An earthing cable is screwed to the rim of a cast-resin flange. The part you are to design gives the M4 screw its thread and carries the earth inward to two metal parts buried in the resin.

Distances run inward from the mouth, which is flush with a 9 mm wide pad:
- the screw is 10 mm long, with 1.7 mm of washers under its head
- a steel lug, 1 mm thick with a 5.0 mm hole, has its outer face at 22 mm and must sit tight against a stop
- a brass sleeve, 0.4 mm thick with a 3.4 mm hole, has its outer surface at 35.6 mm; it is located by that hole and soldered, and nothing may stick out on its far side

Resin is cast round everything, must not reach the thread, and has to hold the part against pull and turning. Three go into each product, 60,000 a year.

Everything lies on one axis, so this is a turned part, in free-cutting C360 brass, which also takes solder.

The head is 8 mm in diameter and 22 mm long; its end is the stop for the lug. Next comes a 5.08 mm seat, 0.08 mm tight in the lug's hole, with a taper to lead it in. A 4.5 mm stem reaches the sleeve and ends in a pip, 3.3 mm in diameter and 0.3 mm long. The pip enters the hole but stays within the 0.4 mm wall.

The M4 thread is 10 mm deep and takes up to 8.3 mm of screw. Its 3.3 mm core hole goes to 13 mm, which leaves room for the tap, and is blind, so resin can't enter from behind. A groove 2 mm wide and 6 mm in diameter, at 15 mm, holds against pull where the metal is solid. A knurl on the head, drawn plain, stops turning.

CAD program (build123d, mm):

```python
"""Earthing insert."""

from build123d import *

FLANGE_D = 111
PAD_H = 0.1
EDGE_R = 0.5
RAMP_L = 2
SCREW_D = 4
INSERT_D, INSERT_L, TAP_L, CORE_D, CORE_L = 8, 22, 10, 3.3, 13
WAIST_D = 6
WAIST_W = 2
WAIST_AT = 15
PAD_TOP = FLANGE_D / 2 + PAD_H
SCREEN_D = 40
MESH_D = 3.4
BEDDED = 0.04
LUG_HOLE_D, LUG_TIGHT, LUG_SEAT_L = 5, 0.08, 2
STEM_D, PIP_D, PIP_L = 4.5, MESH_D - 0.1, 0.3
STEM_END = PAD_TOP - SCREEN_D / 2 + BEDDED


def half_section(*corners):
    """The sketch for a revolve about z, from corners (diameter, z) or (diameter, z, fillet radius)."""
    with BuildSketch(mode=Mode.PRIVATE) as section:
        Polygon(*[(d / 2, z) for d, z, *_ in corners], align=None)
        for d, z, *radius in corners:
            if radius:
                fillet(section.vertices().sort_by_distance((d / 2, z, 0))[0], radius[0])
    return Plane.XZ * section.sketch


def make_insert_blank():
    """The earthing insert before it is drilled; its mouth is at z = 0."""
    seat_d, seat_end = LUG_HOLE_D + LUG_TIGHT, -INSERT_L - LUG_SEAT_L
    with BuildPart() as blank:
        revolve(half_section(
            (0, 0), (INSERT_D, 0), (INSERT_D, -WAIST_AT), (WAIST_D, -WAIST_AT), (WAIST_D, -WAIST_AT - WAIST_W),
            (INSERT_D, -WAIST_AT - WAIST_W), (INSERT_D, -INSERT_L, EDGE_R), (seat_d, -INSERT_L), (seat_d, seat_end),
            (STEM_D, seat_end - RAMP_L), (STEM_D, -STEM_END), (PIP_D, -STEM_END), (PIP_D, -STEM_END - PIP_L),
            (0, -STEM_END - PIP_L)), Axis.Z)
    return blank.part


with BuildPart() as insert:
    add(make_insert_blank())
    Hole(CORE_D / 2, CORE_L)
    Hole(SCREW_D / 2, TAP_L)

result = insert.part
```
